The robot's cast base is hollow and open to the floor. A loose loop of cable, 1.15 m long, winds and unwinds in it as the robot turns, and must not drag on the concrete. Design what it lies on.

Four cast lugs have M6 threads that open downward, on a 570 mm circle at 45° to the robot's front. Their faces are 28 mm above the floor. The cables arrive from the rear along a channel whose floor is also 28 mm up. At that height the hollow is round and 604 mm across, with pockets beyond that at the front and sides, and below it is free down to the floor. The loop weighs about 5 kg. Expect dust, some oil and damp concrete. It is fitted before the robot is set down. 3,000 a year.

A flat disc does this. Screwed up against the lugs, its top lies at 28 mm, level with the channel, so the cables slide across without a step.

It is laser-cut from 2 mm S235. With 5 kg spread over it, it needs no ribs or folded rim. The disc is just under 600 mm across, which leaves over 2 mm all round to the rough casting. Edges are broken, because cables rub over them, and zinc plating guards against the damp floor.

Four 6.6 mm holes take M6 × 10 screws from below. Their heads end 20 mm above the floor. There is also a 10 mm hole in the middle.

The model, in FreeCAD:

```python
"""Bottom plate."""

import math
import FreeCAD as App
import Part
from FreeCAD import Vector

CLEAR = {6: 6.6}
TAIL_FLOOR = 28
GRIP = 2
PLATE_D, CORNERS, CORNER_R = 620, 12, 290
Z = Vector(0, 0, 1)


def polar(r, angle, centre=(0, 0)):
    return centre[0] + r * math.cos(math.radians(angle)), centre[1] + r * math.sin(math.radians(angle))


def ring(d, count, start=0, centre=(0, 0)):
    return [polar(d / 2, start + 360 * k / count, centre) for k in range(count)]


def rounded_polygon(d, count, r, level):
    """A closed wire round a regular polygon with rounded corners; d is the diameter through its sharp corners."""
    half = 180 / count
    centres = ring(d - 2 * r / math.cos(math.radians(half)), count)
    runs = [[Vector(*polar(r, 360 * k / count + turn, c), level) for turn in (-half, 0, half)] for k, c in enumerate(centres)]
    edges = []
    for run, after in zip(runs, runs[1:] + runs[:1]):
        edges.append(Part.Arc(*run).toShape())
        edges.append(Part.LineSegment(run[-1], after[0]).toShape())
    return Part.Wire(edges)


BOTTOM_LUGS = ring(570, 4, 45)

low = TAIL_FLOOR - GRIP
plate = Part.Face(rounded_polygon(PLATE_D, CORNERS, CORNER_R, low)).extrude(Z * GRIP)

holes = [Part.makeCylinder(CLEAR[6] / 2, GRIP + 2, Vector(x, y, low - 1)) for x, y in BOTTOM_LUGS]
holes.append(Part.makeCylinder(10 / 2, GRIP + 2, Vector(0, 0, low - 1)))  # carries the cable loop

result = plate.cut(holes)
Part.show(result)
```
